- Seals the lid of an electrical cabinet on a machine that works in rain and demolition dust, and shakes.
- Cabinet rim: flat, 378 × 350 mm outside. Its opening is 324 × 336 mm with 4 mm corner radii, on the same centre.
- Lid: flat, same outline as the rim.
- Spacers of 16 mm diameter at (±179, ±140) from the centre hold lid and rim 4 mm apart. The lid's screws pass through them.
- The lid comes off for service, and the seal must stay with it and spring back.
- Quantity: 150 a year.

The spacers fix the gap, so the seal only has to fill it with a steady squeeze. Closed-cell foam does that at low force, which a thin flat lid needs, and takes up no water. At 6 mm thick it is pressed by a third, to 4 mm.

It is cut in one piece from sheet, so there is no joint in a corner to leak, and it is glued to the lid.

The inner edge follows the rim's opening. The band is 7 mm wide all round, because the rim's upper and lower lands are no wider than that. Outside it measures 338 × 350 mm. Its sides then end 169 mm from the centre, 2 mm short of the spacers. The seal runs inside the screws, and water that creeps in along a thread stays outside the cabinet.

The part in CadQuery (millimetres):

```python
"""Lid gasket. Runs inside the lid's screws."""

import cadquery as cq

CABINET_W = 330
CABINET_H = 350
CABINET_T = 3
FOAM_T = 6
FOAM_W = 7
CABINET_MOUTH = (CABINET_W - 2 * CABINET_T, CABINET_H - 2 * FOAM_W)

mouth = (
    cq.Workplane("XY")
    .rect(*CABINET_MOUTH)
    .extrude(FOAM_T)
    .edges("|Z")
    .fillet(4)
)

gasket = (
    cq.Workplane("XY")
    .rect(CABINET_MOUTH[0] + 2 * FOAM_W, CABINET_H)
    .extrude(FOAM_T)
    .edges("|Z")
    .fillet(4 + FOAM_W)
    .cut(mouth)
)

result = gasket
```
